- Closes the front of an oil-filled underwater thruster and carries its hose connection and fill plug. 200 a year.
- Datum: the cap's front face, on the axis.
- Motor tube: 48 mm outside, with its shoulder at 38.5 mm. Its spigot reaches forward to 24 mm, is 42.45 mm across and carries a 39.5 x 1.5 O-ring at 28.5 mm. Next to the shoulder it is 43.45 mm across for 5.7 mm. There it has four blind 3.2 mm pockets, 90° apart, 3.2 mm from the shoulder; seen from the front, one lies 18° left of the top.
- Hose elbow: M14 x 1 stem, 7 mm above the axis, 9.5 mm long, with a 14 x 1.5 O-ring round its first 3 mm. A 3 mm dowel stands 3 mm proud, 8 mm below the stem and, seen from the front, 8 mm to its right, where the hose leaves. The nut inside is 17 mm across flats and 4 mm thick.
- Fill plug: M6 x 8 with a 6 x 1 O-ring, 12.5 mm below the axis.
- Eight wires loop inside.
- Seawater at 60 MPa outside; the oil stays within 0.8 bar of it.

Sea and oil nearly balance, so the cap carries only 0.08 MPa x 1,419 mm² = 114 N. Seawater and sealing faces decide the material: grade 2 titanium, turned from bar, with the ports milled.

Four radial M3 screws reach into the tube's pockets, 28 N each. Their holes could cut the O-ring as it passes, so the bore starts 43.5 mm wide for 6 mm. The ring, about 43.2 mm across in its groove, clears them. A 20° ramp then leads it into the 42.5 mm bore.

The floor is 8 mm thick, which gives the M6 plug its thread. Under the elbow's nut, a 25 mm pocket leaves 4.5 mm: wall and nut make 8.5 mm, within the 9.5 mm stem, and a socket spanner fits round the nut. A counterbore, 18 mm wide and 1.15 mm deep, squeezes the elbow's O-ring by 23%. The dowel's hole is blind, 3.2 mm deep, so it needs no seal. Behind the floor the cap opens to 41 mm for the wires.

CAD program (OpenSCAD, mm):

```openscad
// Front cap. From the middle of its front face, z runs into the cap, x is up and y is to the right as seen from the front.

$fn = 96;
eps = 0.01;

LEAD = 0.5;  // lead-in chamfer
SEAL_RAMP = 1.4;  // length of the 20 degree lead-in that an O-ring passes
EDGE = 0.3;  // broken edge
GLAND_DEEP = 1.15;
GLAND_W = 2;
PORT_M = 14;
PORT_SEAL_D = PORT_M + 2 * GLAND_W;
BODY_D = 48;
CAP_FACE_D = 39.4;
CAP_CONE_L = 15;
CAP_L = 38.5;
CAP_BLEND_R = 10;
CAP_FLOOR_T = 8;
CAP_FLOOR_D = 39.5;
CAP_ROOM_D = 41;
PORT_CLEAR = 14.1;
PORT_WALL_T = 4.5;
NUT_POCKET_D = 25;
SPIGOT_D = 42.5;
FRONT_SPIGOT_L = 14.5;
LAND_D = SPIGOT_D + 2 * LEAD;  // the radial screws break into a wider land, which the O-rings pass untouched
LAND_L = 6;
ELBOW_RISE = 7;
PLUG_DROP = 12.5;
PLUG_M = 6;
PLUG_SEAL_D = 8.5;
PLUG_SEAL_DEEP = 0.8;
LOCK_M = 3;
LOCK_FROM_SEAM = 3.2;
LOCK_COUNT = 4;
LOCK_RIM_D = 3.4;
LOCK_L = 4;
FRONT_LOCK_ANGLE = -18;
TUBE_AT = CAP_L - FRONT_SPIGOT_L;
DOWEL_SPOT = [-8, 8];
DOWEL_CLEAR = 3.1;
DOWEL_HOLE_L = 3.2;  // blind in the cap

seat = TUBE_AT - EDGE;

// A place beside the axis whose own z points outward.
module radial(radius, angle, z) {
    rotate([0, 0, angle]) translate([radius, 0, z]) rotate([0, 90, 0]) children();
}

// A hole down from z = 0, with a 90 degree countersink that is rim across there.
module countersunk_hole(d, rim, depth) {
    rotate_extrude()
        polygon([[0, -depth], [d / 2, -depth], [d / 2, (d - rim) / 2], [rim / 2 + 1, 1], [0, 1]]);
}

// A hole up from the front face through the floor, with a seal recess at the face.
module sealed_hole(d, seal_d, seal_deep) {
    translate([0, 0, -eps]) {
        cylinder(d = d, h = CAP_FLOOR_T + 2 * eps);
        cylinder(d = seal_d, h = seal_deep + eps);
    }
}

module turned_body() {
    cone_angle = atan((BODY_D - CAP_FACE_D) / 2 / CAP_CONE_L);
    blend_z = CAP_CONE_L + CAP_BLEND_R * tan(cone_angle / 2);
    blend_steps = 8;

    rotate_extrude($fn = 192)
        polygon(concat(
            [[0, 0], [CAP_FACE_D / 2, 0]],
            [for (i = [0:blend_steps])
                let (a = -cone_angle * (1 - i / blend_steps))
                [BODY_D / 2 - CAP_BLEND_R + CAP_BLEND_R * cos(a), blend_z + CAP_BLEND_R * sin(a)]],
            [
                [BODY_D / 2, CAP_L - EDGE / 2],
                [BODY_D / 2 - EDGE / 2, CAP_L],
                [LAND_D / 2 + EDGE, CAP_L],
                [LAND_D / 2, CAP_L - EDGE],
                [LAND_D / 2, CAP_L - LAND_L],
                [SPIGOT_D / 2, CAP_L - LAND_L - SEAL_RAMP],
                [SPIGOT_D / 2, seat],
                [CAP_ROOM_D / 2, seat],
                [CAP_ROOM_D / 2, CAP_CONE_L],
                [CAP_FLOOR_D / 2, CAP_FLOOR_T],
                [0, CAP_FLOOR_T]
            ]
        ));
}

difference() {
    turned_body();

    translate([ELBOW_RISE, 0, 0]) {
        sealed_hole(PORT_CLEAR, PORT_SEAL_D, GLAND_DEEP);
        translate([DOWEL_SPOT[0], DOWEL_SPOT[1], -eps])
            cylinder(d = DOWEL_CLEAR, h = DOWEL_HOLE_L + eps);
        translate([0, 0, PORT_WALL_T])
            cylinder(d = NUT_POCKET_D, h = CAP_FLOOR_T - PORT_WALL_T + eps);
    }

    translate([-PLUG_DROP, 0, 0])
        sealed_hole(PLUG_M, PLUG_SEAL_D, PLUG_SEAL_DEEP);

    for (k = [0:LOCK_COUNT - 1])
        radial(BODY_D / 2, FRONT_LOCK_ANGLE + 360 * k / LOCK_COUNT, CAP_L - LOCK_FROM_SEAM)
            countersunk_hole(LOCK_M, LOCK_RIM_D, LOCK_L);
}
```
